Carrying handle for a 14 kg robot mower; it also houses the emergency-stop key. Datum: the lid's top face, midway between the two 4.8 mm screws that come up through the lid at y ±57.

- Load: 150 N upward, or rearward when the mower hangs nose down; 200 N down on the key.
- Key: two guide posts, 8.2 mm thick, at y ±31, ending 38 up, each held by a screw and a 12 mm washer from below; springs 11 mm across round them. The key's ceiling rests 57.3 up and must stop after 3.2.
- Stop switch: 13.3 (along y) × 5.3 × 7, its foot 45 up, centred at y 3.5.
- Grip switch: a ribbon, 80 (along y) × 10 × 2, glued under the grip, its middle 12 ahead of the datum; it stops the motors when a hand takes the handle. Its lead and plug go up into the grip at y -16.
- Leads: plugs 4.9 across pass 8.2 ahead of each screw; a foam gasket, 21 × 16 × 2.2, lies under each foot.
- A console wall stands 48 ahead. The floating shell's opening, at y ±79, must be stopped after about 4 mm.

Rain gets in. 20,000 a year.

The hardest case is the mower hanging nose down: 150 N acts about 38 mm above the lid. Each leg takes half, and with 16 mm from screw to edge the screw pulls with 150 × 38 / 2 / 16 = 180 N. Glass-filled PA6 holds that in a thread-forming hole 17 mm deep.

The grip is a trough open at the top, 149 × 38 mm, with 2.7 mm walls and a 3 mm floor. That makes it stiff, lets it be moulded without slides, and gives the key and switch their room. It leaves 88 mm between the legs, 28 mm beneath the grip switch and 29 mm to the console for the fingers. Its ends stand at y ±74.5 and stop the shell.

The key bottoms on two cups round its springs: 200 N on one cup's 90 mm² is 2.2 MPa. The legs are hollow, with a pocket for the gasket, a hole for the lead and a drain.

The model, in CadQuery:

```python
"""Handle. x runs forward, y to the left, z up; the brief's datum lies at x -98, y 0, z 208."""

import math
import cadquery as cq

KEY_TRAVEL = 3.2
WALL, DRAFT, FINE = 3, 1, 0.6  # usual wall; degrees of draft on walls, and on ribs and pins
PILOT = {2.9: 2.3, 4.2: 3.4, 4.8: 3.9}  # cored holes for thread-forming screws
LID_T = 2.7
DOME_Z = 208
GRIP = (-117, -79, -74.5, 74.5)  # its ends stop the shell sideways
GRIP_Z, LEG_AT, LEG = (238, 254), (-98, 57), (33, 26)
LEG_GASKET = (-8, 13, -8, 8)
LEG_POCKET = 1.5
KEY_TOP = 268
KEY_POST_Y = 31
WELL_Z = 246
SWITCH_Z = 253
SWITCH = (13.3, 5.3, 7)
PLUNGER_AT = -3.5
SWITCH_TAGS = (-3.8, 3.8)
LEAD_AHEAD = 8.2
PLUG_HOLE = 5.2
RIBBON_X = -86
RIBBON_LEAD_Y = -16
KEY_SPRING = dict(wire=0.7, outer=11, active_coils=5, free_length=24)


def slope(degrees):
    return math.tan(math.radians(degrees))


def around(x, y, length, width):
    return x - length / 2, x + length / 2, y - width / 2, y + width / 2


def outline(sides, r, z, grow):
    """A rectangle at level z with corner radius r, moved outward by grow."""
    x0, x1, y0, y1 = sides
    sketch = cq.Sketch().rect(x1 - x0 + 2 * grow, y1 - y0 + 2 * grow)
    if r:
        sketch = sketch.vertices().fillet(r + grow).reset()
    return sketch.moved(cq.Location(cq.Vector((x0 + x1) / 2, (y0 + y1) / 2, z)))


def drafted(sides, r, z0, z1, grow=0, draft=DRAFT):
    """A prism on the outline at z0 that narrows toward z1."""
    end_grow = grow - abs(z1 - z0) * slope(draft)
    return cq.Workplane("XY").placeSketch(outline(sides, r, z0, grow), outline(sides, r, z1, end_grow)).loft(ruled=True)


def post(x, y, z0, z1, d, draft=FINE):
    """A round boss or core pin, d across at z0, that narrows toward z1."""
    if not draft:
        return cq.Workplane("XY", origin=(x, y, z0)).circle(d / 2).extrude(z1 - z0)
    length = abs(z1 - z0)
    cone = cq.Solid.makeCone(d / 2, d / 2 - length * slope(draft), length, cq.Vector(x, y, z0), cq.Vector(0, 0, math.copysign(1, z1 - z0)))
    return cq.Workplane(obj=cone)


def switch_cradle(high, play):
    """A block that holds a microswitch so high above a floor, and its pockets for case, lead-in, tags and lead; origin under the switch's foot."""
    long, wide, _ = SWITCH
    case = around(0, 0, long + play, wide + play)
    cradle = drafted(around(0, 0, long + 4.6, wide + 4.6), 2, -high - 1, 4, draft=FINE)
    pockets = [
        drafted(case, 0, 0, 3.5, draft=0),
        drafted(case, 0, 3.5, 4, draft=-45),
        drafted(around(0, 0, long - 1.6, wide - 1.2), 0, 0, -high, draft=FINE),
        drafted(around(SWITCH_TAGS[1], -3, 3.4, 6), 0, 4, -high, draft=FINE),
    ]
    return cradle, pockets


def at_switch(body):
    return body.rotate((0, 0, 0), (0, 0, 1), 90).translate((LEG_AT[0], -PLUNGER_AT, SWITCH_Z))


(floor, rim), x, sole, key_stop = GRIP_Z, LEG_AT[0], DOME_Z + LEG_POCKET + LID_T, KEY_TOP - LID_T - KEY_TRAVEL
leg_ys = (LEG_AT[1], -LEG_AT[1])
key_ys = (KEY_POST_Y, -KEY_POST_Y)

handle = drafted(GRIP, 8, rim, floor, draft=2).faces("<Z").edges().fillet(1.2)
for y in leg_ys:
    handle = handle.union(drafted(around(x, y, *LEG), 5, floor, DOME_Z))
handle = handle.cut(drafted(GRIP, 8, rim, floor + WALL, -LID_T, 2))
for y in leg_ys:
    handle = handle.cut(drafted(around(x, y, *LEG), 5, floor + WALL, sole, -LID_T))

for y in leg_ys:
    handle = handle.union(post(x, y, DOME_Z + 2, DOME_Z + 19.5, 10))
for y in key_ys:
    handle = handle.union(post(x, y, floor + 1, WELL_Z + WALL, 18))
# the key bottoms on the two cups round its springs, so that a press on either end still moves its middle by half the travel
for y in key_ys:
    cup = post(x, y, WELL_Z + WALL, key_stop, 16.6).cut(post(x, y, key_stop, WELL_Z + WALL, KEY_SPRING["outer"] + 1.3))
    handle = handle.union(cup)

cradle, pockets = switch_cradle(SWITCH_Z - floor - WALL, 0.2)
handle = handle.union(at_switch(cradle))
for pocket in pockets:
    handle = handle.cut(at_switch(pocket))
handle = handle.cut(post(RIBBON_X, RIBBON_LEAD_Y, floor, floor + WALL, PLUG_HOLE, 0))

for y in leg_ys:  # pocket for the gasket, blind screw hole, lead hole and drain
    handle = (
        handle.cut(drafted(LEG_GASKET, 2, DOME_Z, DOME_Z + LEG_POCKET, 0.2).translate((x, y, 0)))
        .cut(post(x, y, DOME_Z, DOME_Z + 17, PILOT[4.8] + 0.1))
        .cut(post(x + LEAD_AHEAD, y, DOME_Z, sole, PLUG_HOLE, 0))
        .cut(drafted(around(x - LEG[0] / 2 + 2, y, 8, 4), 0, DOME_Z, sole + 3))
    )
for y in key_ys:
    handle = handle.cut(post(x, y, floor, WELL_Z, 13)).cut(post(x, y, WELL_Z, WELL_Z + WALL, 8.5, 0))

result = handle
```
